Join a wooden wheel disc to a motor shaft so that it runs true and can be taken off again. From the motor's mounting face the shaft stands out 17 mm, 4.98 mm in diameter, with a flat 0.5 mm deep from 2.5 mm outward; a round pilot 2 mm high surrounds it, and screw tips stand 21.9 mm from the axis. The disc is 9 mm thick with a 10 mm bore, and its inner face has to sit 8 mm from the motor's face. The joint passes 0.09 N m at peak and carries up to 7.4 N across the shaft, indoors; two are needed a year.

Wood can't hold a set screw, so a metal part has to grip the shaft and spread the torque in the disc. I turn it from 6061 bar, with bore, spigot and shoulder in one chucking so that they share an axis.

The spigot runs through the full 9 mm of the disc. It is knurled and pressed in; 90 N mm at a 5 mm radius is only 18 N round its surface. A shoulder 14 mm across sets the disc square.

The boss behind it is 5.5 mm long, which leaves 0.5 mm to the motor's pilot. An M3 thread enters it from one side, and a 5 mm set screw on the shaft's flat ends flush with the boss. The bore holds the shaft over 13.5 mm, between its chamfers. Chamfers of 0.5 mm help it onto the shaft and into the disc.

The model, in CadQuery:

```python
"""Hub. z = 0 is the shoulder, 8 mm from the motor's mounting face, and +z points away from the motor."""

import cadquery as cq

wheel_w = 9
wheel_bore, lead_in = 10, 0.5
hub_d, hub_l = 14, 5.5
hub_spigot_d = wheel_bore + 0.08  # the knurl rises to about 10.4 and is pressed into the disc
hub_screw_d = 3
shaft_d = 5

hub = (
    cq.Workplane("XZ")
    .polyline([
        (shaft_d / 2 + lead_in, -hub_l),
        (hub_d / 2 - lead_in, -hub_l),
        (hub_d / 2, -hub_l + lead_in),
        (hub_d / 2, 0),
        (hub_spigot_d / 2, 0),
        (hub_spigot_d / 2, wheel_w - lead_in),
        (hub_spigot_d / 2 - lead_in, wheel_w),
        (shaft_d / 2 + lead_in, wheel_w),
        (shaft_d / 2, wheel_w - lead_in),
        (shaft_d / 2, -hub_l + lead_in),
    ])
    .close()
    .revolve(360, (0, 0, 0), (0, 1, 0))
)
screw_hole = cq.Workplane("XZ").center(0, -hub_l / 2).circle(hub_screw_d / 2).extrude(-hub_d)

result = hub.cut(screw_hole)
```
